The tip of each corner arm on a cleaning drone needs a home for a distance sensor, a small fan motor and its controller. The arm is a 25.4 mm tube; measure from its end and axis. The fan's axis lies level, across the arm, 43 mm back from the end. Its motor is 27 mm wide with two M2 threads 16 mm apart, and pushes 6 N either way. It stands on the left of some arms and on the right of others, and one part should suit both. The M12 barrel sensor is 60 mm long and must look outward over a fan mount that reaches 12 mm from the axis, further along the arm. The potted controller measures 44 × 20 × 10 mm, and also drives the fan on that mount. Everything is built up before the part slides on the tube. It hangs in spray and propeller wash; 48 are needed a year.

One printed PA12 body avoids three brackets and their screws. It is 116 mm long, with a 25.8 mm bore that leaves 0.2 mm of adhesive all round the tube.

The sensor's bore lies 22 mm above the axis. Its barrel then starts 16 mm up and looks over the 12 mm mount, with 2.9 mm of wall left above the tube. A 5 mm hole behind it leads the cable out. The controller slides into a pocket underneath, open toward the craft and with a slot for the motor leads at the other end.

Flat bosses stand on both sides, 22.5 mm from the axis, so either can take the fan. Each has 4 mm of wall under the M2 screws. These are driven from the opposite side, straight across the empty tube bore. The two sides use crossing diagonals, so access holes for one do not fall on the screw holes of the other.

The part in build123d (millimetres):

```python
"""Sensor pod. Carries the range sensor above, the fans' controller below, and the inner fan on either side.
x runs outward along the tube's axis from the pod's inner end, which lies 118 before the tube's end; z is up."""

from build123d import *

NODE_R = 730                        # craft's middle to the crossing where this arm starts; FAN_R counts from the middle, POD_AT from the crossing
TUBE_D = 25.4
M2_CLEAR = 2.4
TIE_W = 4.8
POD_AT, POD_LEN, POD_EYE_Z, POD_PAD_Y = 592, 116, 22, 22.5
FAN_R = (1397, 1505)
FAN_MOTOR_D = 27
FAN_BASE_X = 8
FAN_WALL = 4
FAN_DRIVER, FAN_DRIVER_Z = (44, 20, 10), -20
CUT = Mode.SUBTRACT
FAN_BASE_SCREWS = [(-FAN_BASE_X, 0), (FAN_BASE_X, 0)]


def round_bar(d, z0, z1, at=((0, 0),), plane=Plane.XY, mode=Mode.ADD):
    with BuildSketch(plane.offset(min(z0, z1))) as outline:
        with Locations(*at):
            Circle(d / 2)
    extrude(outline.sketch, amount=abs(z1 - z0), mode=mode)


def bore(d, z0, z1, at=((0, 0),), plane=Plane.XY):
    round_bar(d, z0, z1, at, plane, CUT)


def slab(length, width, z0, z1, r=0, at=((0, 0),), mode=Mode.ADD, plane=Plane.XY):
    with BuildSketch(plane.offset(min(z0, z1))) as outline:
        with Locations(*at):
            RectangleRounded(length, width, r) if r else Rectangle(length, width)
    extrude(outline.sketch, amount=abs(z1 - z0), mode=mode)


POD_FAN_X = FAN_R[0] - NODE_R - POD_AT


def fan_seat(side, y, x=0, clock=90):
    """Where a fan motor stands, on that side of a corner arm."""
    return Location(Plane((x, side * y, 0), (1, 0, 0), (0, side, 0))) * Rot(0, 0, clock)


def fan_screw_holes(seat, through):
    bore(M2_CLEAR, -FAN_WALL, 0, FAN_BASE_SCREWS, Plane(seat))
    bore(M2_CLEAR + 2, -through, -FAN_WALL, FAN_BASE_SCREWS, Plane(seat))


with BuildPart() as part:
    for x, half_w, half_h, z in ((0, 15.5, 15.5, 0), (14, 18.5, 20.5, 4), (32, 20, 24, 7.5), (66, 20, 24, 7.5), (100, 20, 24, 7.5), (POD_LEN, 18, 23, 7.5)):
        with BuildSketch(Plane.YZ.offset(x)):
            with Locations((0, z)):
                Ellipse(half_h + 0.01, half_w, rotation=90)
    loft()
    for x in (40, 64, 88):
        with BuildSketch(Plane.YZ.offset(x)):
            with Locations((0, 7.5)):
                Ellipse(25.5, 21.5, rotation=90)
        extrude(amount=TIE_W)
    length, width, height = FAN_DRIVER
    slab(width + 5, height + 14, 0, length + 3, 3, [(0, FAN_DRIVER_Z + 4.5)], plane=Plane.YZ)
    round_bar(FAN_MOTOR_D - 1, -POD_PAD_Y, POD_PAD_Y, [(POD_FAN_X, 0)], Plane.XZ)
    slab(width + 0.6, height + 0.6, 0, length, 1, [(0, FAN_DRIVER_Z)], CUT, Plane.YZ)
    slab(12, 4, length, length + 3, 1.5, [(0, FAN_DRIVER_Z - 1)], CUT, Plane.YZ)
    for side in (-1, 1):
        fan_screw_holes(fan_seat(side, POD_PAD_Y, POD_FAN_X, 45), 2 * POD_PAD_Y)
    bore(TUBE_D + 0.4, 0, POD_LEN, plane=Plane.YZ)
    bore(12.4, POD_LEN - 56, POD_LEN, [(0, POD_EYE_Z)], Plane.YZ)  # M12 barrel sensor
    bore(5, 0, POD_LEN, [(0, POD_EYE_Z)], Plane.YZ)

result = part.part
```
